We need the long side member of a rectangular sea-bed anchor frame, 100 a year. Measured from its middle, it meets two end members of 25 mm square section at right angles, their centrelines 337.5 mm away each way and at the same height; the corners must close flush. A steel weight, 100 mm round and 290 mm long, lies along the middle of it and is joined to it, with its axis 50 mm inboard of the bar's centreline and 43.7 mm above it. Slit rubber hose of 32 mm bore is wrapped round each corner, and the frame stands on that. When the crane sets the instrument down hard, the weight presses on the bar with 860 N. The frame sinks to 6,000 m, where the pressure is 61 MPa, and is never recovered.

This bar is thrown away after one dive, so it is stock S235 square tube, sawn and welded. A 25 mm section matches the end members, and with 3 mm corners it measures 33 mm across them, which the slit hose can close round. Both ends are mitred at 45°, giving 700 mm on the outer face and 650 mm on the inner one, so the corners close without caps.

Taken as a beam held only at its corners, the bar sees 114 N m in the middle. With a 2.5 mm wall that is about 80 MPa, a third of yield.

Sealed, the flat walls would collapse long before 6,000 m. Two 6 mm holes in the underside let the sea in. They lie 130 mm either side of the middle, where the bending has already dropped.

The part in CadQuery (millimetres):

```python
"""Side bar."""

import cadquery as cq

BAR, BAR_WALL, BAR_R = 25, 2.5, 3  # square tube
FRAME_Y = 337.5
FLOOD_D, FLOOD_AT = 6, 130  # the tubes flood through their undersides


def square_tube(start, end):
    length, bore = end - start, BAR - 2 * BAR_WALL
    middle = ((start + end) / 2, 0, 0)
    outside = cq.Workplane("XY", origin=middle).box(length, BAR, BAR).edges("|X").fillet(BAR_R)
    inside = cq.Workplane("XY", origin=middle).box(length, bore, bore).edges("|X").fillet(BAR_R - BAR_WALL)
    return outside.cut(inside)


def flood_holes(bar):
    """Where a bar is drilled, along it."""
    return (FLOOD_AT,) if bar == "cross" else (-FLOOD_AT, FLOOD_AT)


half = FRAME_Y

# the mitred outline, seen from above
mitres = (
    cq.Workplane("XY")
    .polyline([(-half - BAR, BAR), (half + BAR, BAR), (half - BAR, -BAR), (-half + BAR, -BAR)])
    .close()
    .extrude(BAR, both=True)
)

drills = (
    cq.Workplane("XY", origin=(0, 0, -BAR / 2))
    .pushPoints([(x, 0) for x in flood_holes("side")])
    .circle(FLOOD_D / 2)
    .extrude(2 * BAR_WALL, both=True)
)

bar = square_tube(-half - BAR, half + BAR).intersect(mitres).cut(drills)

result = bar
```
